- Links two suspension levers, turning on one's pin while sliding in the other's slot.
- Pin: hardened steel, 14 mm, standing out of lever A. Its free end is flush with the far face of lever B, and it must not creep out that way.
- Slot in lever B: 50 × 22 mm with corners of 4 mm radius, 12 mm thick, steel, milled.
- The levers' faces are 4 mm apart. Beyond lever B's far face 19 mm is free.
- Movement: 10 mm each way along the slot, about 5° on the pin, all day in small strokes.
- Load: 3.2 kN across the slot.
- Grease and floor dust; 600 a year.

Steel slides on this part on two sides, so it is phosphor bronze, milled from bar and run in grease.

The body is 26 mm long, which leaves 12 mm of travel each way in the slot, and 21.9 mm high for 0.1 mm of play. Its flat faces carry about 3,200/(18 × 12) = 15 MPa. The 14.1 mm bore leaves 3.9 mm of bronze above and below the pin.

A flange 32 × 26 × 2.5 mm lies in the 4 mm between the levers. It is 2 mm higher than the slot on each side, so the block can't pass through.

The bore is blind. Its floor is 2 mm thick and lies 1.5 mm beyond the pin's end, so a creeping pin meets it and stays in. An 8 mm vent in the floor lets grease and air out when the block is pushed on. A small chamfer leads the pin in.

The model, in build123d:

```python
"""Slide block. It turns on lever A's pin and slides in lever B's slot; its flange lies between the two levers, and its floor keeps the pin in. z = 0 is the floor's outer face, and z points to lever A."""

from build123d import *

LEAD_IN = 0.5
LEVER_T = 12
KNUCKLE_PIN = (14, 28)
KNUCKLE_SLOT, KNUCKLE_R, BLOCK_L, BLOCK_FLANGE, BLOCK_PLAY = (50, 22), 4, 26, (32, 26, 2.5), 0.1  # the block slides 10 each way, in grease
BLOCK_FLOOR, BLOCK_END_PLAY, BLOCK_VENT = 2, 1.5, 8  # the floor's thickness, its distance from the pin's end, and the diameter of the vent, which passes air and grease
BLOCK_TAIL = BLOCK_FLOOR + BLOCK_END_PLAY
BLOCK_T = BLOCK_TAIL + LEVER_T + 0.5
DOWN = (Align.CENTER, Align.CENTER, Align.MAX)


def bore(d, depth):
    """A hole down from each place in hand."""
    Cylinder(d / 2, depth, align=DOWN, mode=Mode.SUBTRACT)


with BuildPart() as block:
    with BuildSketch():
        RectangleRounded(BLOCK_L, KNUCKLE_SLOT[1] - BLOCK_PLAY, KNUCKLE_R)
    extrude(amount=BLOCK_T)
    with BuildSketch(Plane.XY.offset(BLOCK_T)):
        RectangleRounded(*BLOCK_FLANGE[:2], KNUCKLE_R)
    extrude(amount=BLOCK_FLANGE[2])
    Hole(BLOCK_VENT / 2)
    with Locations((0, 0, BLOCK_T + BLOCK_FLANGE[2])):
        bore(KNUCKLE_PIN[0] + BLOCK_PLAY, BLOCK_T + BLOCK_FLANGE[2] - BLOCK_FLOOR)
    chamfer(block.faces().sort_by(Axis.Z)[-1].inner_wires()[0].edges(), LEAD_IN)

result = block.part
```
